- Job: hangs a rocking wheel carrier under a mobile robot's main plate, as one side and the foot of a fork.
- Datum: middle of the pivot; x forward, y left, z up.
- Main plate: underside at z 107, with M5 threads at x -43 and 5, y ±14, and 4 mm locating pins at x -43 and 5, y 0.
- Pivot pin: 12 mm, along y. The carrier's hub is 61 mm long over its bushes.
- The fork's other side is a separate 4 mm steel cheek, outer face at y -35, to be welded on. Its tab, 20 x 4 mm and 3 mm high, points up at x -19.
- A 125 mm wheel, axis at x 82, z 14.5, must come off sideways past the fork.
- Load on the whole fork: 1.8 kN upward at the pin when the robot tips back; 270 N sideways.
- Dry halls; 1,000 a year.

The fork has to reach 107 mm down and hold a 61 mm hub. Bent as one U, it would have 121 mm legs on a 70 mm base, too deep for ordinary brake tools. So this piece is an L, laser cut and bent from 4 mm S355, and the second cheek is welded to it.

The foot has a 20.6 x 4.6 mm slot for the cheek's tab and runs 6 mm past the cheek's outer face, which leaves a ledge for the weld. The sideways 270 N, shared by two cheeks 66 mm wide at the top, gives 270 x 103/2 = 14 N m each, or 80 MPa.

The screw holes are 5.5 mm and only clamp. Two 4.1 mm holes fit closely over the pins and set the wheel's direction. The front edge stops 14 mm ahead of the pivot, 5.5 mm short of the wheel's tread, so the wheel slides off past it.

The part in build123d (millimetres):

```python
"""Pivot bracket. The foot and one cheek of a fork that is too deep to bend in one; the origin is the middle of the pivot."""

from build123d import *

WINDOW_R = 8
PLATE_Z = 155
CLEAR = {3: 3.4, 4: 4.5, 5: 5.5, 6: 6.6, 8: 9}  # ISO 273 medium
PIVOT_Z = 48
PIVOT_D = 12
FORK_T, FORK_W, FORK_L, FORK_EYE, FORK_HOLES, DOWEL_D = 4, 70, 66, 14, (48, 28), 4  # pivot bracket
FORK_SHIFT = FORK_EYE - FORK_L / 2
DOWN = (Align.CENTER, Align.CENTER, Align.MAX)
CUT = Mode.SUBTRACT
QUARTERS = [(1, 1), (1, -1), (-1, 1), (-1, -1)]
Z = Vector(0, 0, 1)


def grid(pitch, centre=(0, 0)):
    """The four corners of a hole pattern."""
    return [(centre[0] + i * pitch[0] / 2, centre[1] + j * pitch[1] / 2) for i, j in QUARTERS]


def bent_section(line, t, radius=None):
    """Section of a sheet that lies to the left of the line; the inside radius is one thickness unless given."""
    line, radius = [Vector(p) for p in line], radius or t
    ways = [(b - a).normalized() for a, b in zip(line, line[1:])]
    pairs = list(zip([ways[0], *ways], [*ways, ways[-1]]))
    other = [p + Z.cross(a + b) * (t / (1 + a.dot(b))) for p, (a, b) in zip(line, pairs)]
    with BuildSketch() as section:
        Polygon(*line, *reversed(other), align=None)
        for p, q, (a, b) in list(zip(line, other, pairs))[1:-1]:
            outside, inside = (p, q) if a.cross(b).Z > 0 else (q, p)
            fillet(section.vertices().sort_by_distance(inside)[0], radius)
            fillet(section.vertices().sort_by_distance(outside)[0], radius + t)
    return section.sketch


FORK_DOWELS = [FORK_SHIFT + i * FORK_HOLES[0] / 2 for i in (-1, 1)]
SEAT_TAB, WELD_PLAY = 20, 0.3  # length of the other cheek's tab, and the slot's play on each side of it
DOWEL_SLIP = DOWEL_D + 0.1
FORK_RISE, FORK_LEDGE = PLATE_Z - PIVOT_Z, 6


def cheek_outline(top):
    eye, back = FORK_EYE, FORK_EYE - FORK_L
    with BuildSketch() as outline:
        Polygon((-eye, -eye), (eye, -eye), (eye, top), (back, top), (back, FORK_RISE / 2), align=None)
        fillet(outline.vertices().group_by(Axis.Y)[0], WINDOW_R)
        Circle(PIVOT_D / 2, mode=CUT)
    return outline.sketch


half = FORK_W / 2
with BuildPart() as part:
    extrude(Plane.YZ.offset(FORK_SHIFT) * bent_section([(half, -FORK_EYE), (half, FORK_RISE), (-half - FORK_LEDGE, FORK_RISE)], FORK_T), FORK_L / 2, both=True)
    extrude(Plane.XZ * cheek_outline(FORK_RISE), FORK_W, both=True, mode=Mode.INTERSECT)
    with Locations((FORK_SHIFT, FORK_T / 2 - half, FORK_RISE)):
        Box(SEAT_TAB + 2 * WELD_PLAY, FORK_T + 2 * WELD_PLAY, FORK_T, align=DOWN, mode=CUT)
    with Locations(*grid(FORK_HOLES, (FORK_SHIFT, 0))):
        Hole(CLEAR[5] / 2)
    with Locations(*[(x, 0) for x in FORK_DOWELS]):
        Hole(DOWEL_SLIP / 2)

result = part.part
```
